Two of these, one in front and one behind, tie four servos into a robot's torso; 6,000 a year. Heights count from the hip centres. Two hip servos lie end to end, with flange faces at 33 and 65 mm and holes 8.2 and 16.2 mm either side of the middle. Two shoulder servos have outer flange faces 45 mm out, with holes at 89.5 and 113.5 mm. All holes lie 13.5 mm from the torso's mid-plane and all flange edges at 16 mm. In front go a chest shell on four screws and a range sensor, its back 26 mm from the mid-plane at 115 mm, which must survive a fall. Behind go a controller case, screwed at 83 and 117 mm, and a battery box, at 51 mm. A deck rests on top at 139 mm, and a gyro lies at 70.5 mm. Each servo stalls at 1.5 N m. Mould slides can enter only from outside.

A piece that works in front and, turned half round, behind needs only one mould, so every frame carries the features for both places.

It is a PC plate 2.2 mm thick that starts 0.3 mm outside the flange edges. Drafted ledges reach inward onto the flange faces, two for the hip servos and one for each shoulder servo. Screwed to both frames, the servos close the torso into a box.

Slides from outside form the holes along the rim. They can't reach the upper hip ledge or the gyro's lug, so those screws sit in slots that open in the line of draw.

Two ribs stand 7.4 mm proud. In front they end 0.1 mm behind the sensor and take a blow on it; behind, they locate the controller case. The chest's screw holes are matched by 5 mm holes mirrored across the plate, so a driver passes through the rear frame to the front one.

The model, in CadQuery:

```python
"""Torso frame. The front frame; turned half round it is the back frame."""

import math
import cadquery as cq

WALL = 2.2
DRAFT = 0.6
SLOPE = math.tan(math.radians(DRAFT))
GRID = 8  # hole pitch of the kit, and the radius of the horn's threads
M2_HOLE = 2.3
M2_TRAP = 4.15
M2_NUT_H = 1.6
TAP_PILOT_PC = 1.9
TAP_HOLE = 2.6
TAP_BOSS = 4.8
DRIVER_HOLE = 5
SERVO_HALF = 16
HORN_Z = 20.5
ROW_X = 13.5
ROW_START = 6.5
ROW = [ROW_START + k * GRID for k in range(4)]
YOKE_H = 28.5
HIP_SPAN, SHOULDER_X, SHOULDER_Z = 77.4, 49.5, 120
YAW_Z, PITCH_X = YOKE_H + HORN_Z, SHOULDER_X - HORN_Z
FRAME_IN, FRAME_OUT = 16.3, 18.5
FRAME_EDGE = [(19.6, 30.7), (19.6, 62), (38, 71), (47.3, 86), (47.3, 118), (45, 122), (45, 138), (41, 142.4), (31.5, 142.4), (19, 139)]
CHEST_SCREWS = [(3, 90), (-3, 97), (27, 135), (-20.5, 135)]
DECK_Z = 141
DECK_T = 2
SENSOR_Z = 115
SENSOR_SEAT = 27.5
SENSOR_EAR_T = 1.5
BACKSTOP_X, BACKSTOP_L, BACKSTOP_GAP = 13.5, 9, 0.1  # ribs of the frame behind the sensor's end walls
GYRO_Z = 70.5
GYRO_EARS = [(0, -GRID), (0, GRID)]
GYRO_LUG = 5.2
GYRO_LUG_W, GYRO_NUT_SEAT = 7.4, GYRO_Z - 2
PACK_Z = 105
CASE_SCREWS = [(0, -22), (0, 12)]
BATTERY_Z = 51
HOLDER_SCREWS = [(-12, 0), (12, 0)]
FRAME_BOSSES = [([(x, PACK_Z + y) for x, y in CASE_SCREWS], 6), ([(x, BATTERY_Z + y) for x, y in HOLDER_SCREWS], 3.6)]


def both_halves(half):
    return [*half, *[(-u, v) for u, v in reversed(half)]]


def rounded(width, height, radius):
    sketch = cq.Sketch().rect(width, height)
    return sketch.vertices().fillet(radius).reset() if radius else sketch


def drafted(width, height, centre, start, end, radius=0, angle=DRAFT):
    """A rectangle that narrows by the draft angle from start to end."""
    lean = abs(end - start) * math.tan(math.radians(angle))
    first = rounded(width, height, radius)
    last = rounded(width - 2 * lean, height - 2 * lean, radius and max(radius - lean, 0.3))
    return (
        cq.Workplane("XZ", origin=(centre[0], -start, centre[1]))
        .placeSketch(first, last.moved(cq.Location(cq.Vector(0, 0, end - start))))
        .loft(ruled=True)
    )


def rounds(spots, diameter, plane, start, end, taper=0):
    """Bosses or holes from start to end."""
    return cq.Workplane(plane).workplane(offset=start).pushPoints(spots).circle(diameter / 2).extrude(end - start, taper=taper)


def frame_lug(centre, length, upright):
    """A drafted ledge on a torso frame that lies on a servo's flange."""
    root, tip = (length, WALL + 0.06), (length - 3, WALL - 0.06)
    if upright:
        root, tip = root[::-1], tip[::-1]
    return (
        cq.Workplane("XZ", origin=(centre[0], -FRAME_IN, centre[1]))
        .rect(*root)
        .workplane(offset=ROW_X - 2.8 - FRAME_IN)
        .rect(*tip)
        .loft(ruled=True)
    )


def gyro_lug_core():
    """The pocket that hollows the gyro's lug from the frame's outer face."""
    return drafted(4, 2.2, (0, GYRO_Z - GYRO_LUG / 2), FRAME_OUT, GRID + 4, radius=0.8, angle=1)


def open_slots(spots, start, end):
    """Upright slots for M2 screws, open toward the torso's middle, the way that the mould's core leaves."""
    slots = rounds(spots, M2_HOLE, "XY", start, end)
    mouth = both_halves([(M2_HOLE / 2, 0), (M2_HOLE / 2 + 3 * SLOPE, 3)])
    for x, y in spots:
        slots = slots.union(cq.Workplane("XY", origin=(x, y, start)).polyline(mouth).close().extrude(end - start))
    return slots


ledge = SERVO_HALF + WALL / 2
yaw_screws = [(way * (HIP_SPAN / 2 - d), -ROW_X) for way in (1, -1) for d in ROW[2:]]

frame = cq.Workplane("XZ", origin=(0, -FRAME_IN, 0)).polyline(both_halves(FRAME_EDGE)).close().extrude(FRAME_OUT - FRAME_IN)
for way, length in ((1, 43), (-1, 39)):
    frame = frame.union(frame_lug((way * (PITCH_X + ledge), SHOULDER_Z - (ROW[0] + ROW[3]) / 2), 31, True))
    frame = frame.union(frame_lug((0, YAW_Z + way * ledge), length, False))
frame = (
    frame.union(drafted(5.4, 7, (0, DECK_Z - DECK_T - 3.5), FRAME_IN, ROW_X - 2.7))  # boss for the deck
    .cut(rounds([(0, -ROW_X)], TAP_PILOT_PC, "XY", DECK_Z - 10, DECK_Z))
    .cut(rounds([(-ROW_X, SHOULDER_Z - d) for d in ROW], M2_HOLE, "YZ", -50, 50))
    .cut(rounds(yaw_screws, M2_HOLE, "XY", YAW_Z - 20, YAW_Z))
    .cut(open_slots(yaw_screws, YAW_Z, YAW_Z + 20))
    .union(drafted(GYRO_LUG_W, GYRO_LUG, (0, GYRO_Z - GYRO_LUG / 2 - 2.7 * SLOPE), GRID - 2.7, FRAME_IN, angle=-DRAFT))
    .cut(gyro_lug_core())
    .cut(drafted(M2_TRAP, M2_NUT_H + 0.2, (0, GYRO_NUT_SEAT - M2_NUT_H / 2 - 0.1), GRID + 2.4, GRID - 3, angle=-DRAFT))  # a nut slides into the lug
    .cut(open_slots(GYRO_EARS[:1], GYRO_Z - GYRO_LUG - 1, GYRO_Z + 1))
)
for way in (1, -1):  # in front these take a blow on the range sensor; behind they locate the controller case
    frame = frame.union(drafted(WALL, BACKSTOP_L, (way * BACKSTOP_X, SENSOR_Z), FRAME_OUT, SENSOR_SEAT - SENSOR_EAR_T - BACKSTOP_GAP, angle=1))
lead = cq.Workplane("XZ", origin=(0, -FRAME_IN, 126)).rect(14, 8).extrude(FRAME_OUT - FRAME_IN).edges("|Y").fillet(3)
frame = (
    frame.cut(lead)  # the range sensor's lead
    .cut(rounds(CHEST_SCREWS, TAP_HOLE, "XZ", FRAME_IN, FRAME_OUT))
    .cut(rounds([(-x, z) for x, z in CHEST_SCREWS], DRIVER_HOLE, "XZ", FRAME_IN, FRAME_OUT))
)
for spots, length in FRAME_BOSSES:
    tip = FRAME_IN - length
    pilot_end = TAP_PILOT_PC - 2 * (FRAME_OUT - tip) * SLOPE  # the pilot is widest at the frame's outer face
    frame = frame.union(rounds(spots, TAP_BOSS, "XZ", tip, FRAME_IN, taper=-DRAFT))
    frame = frame.cut(rounds(spots, pilot_end, "XZ", tip, FRAME_OUT, taper=-DRAFT))

result = frame
```
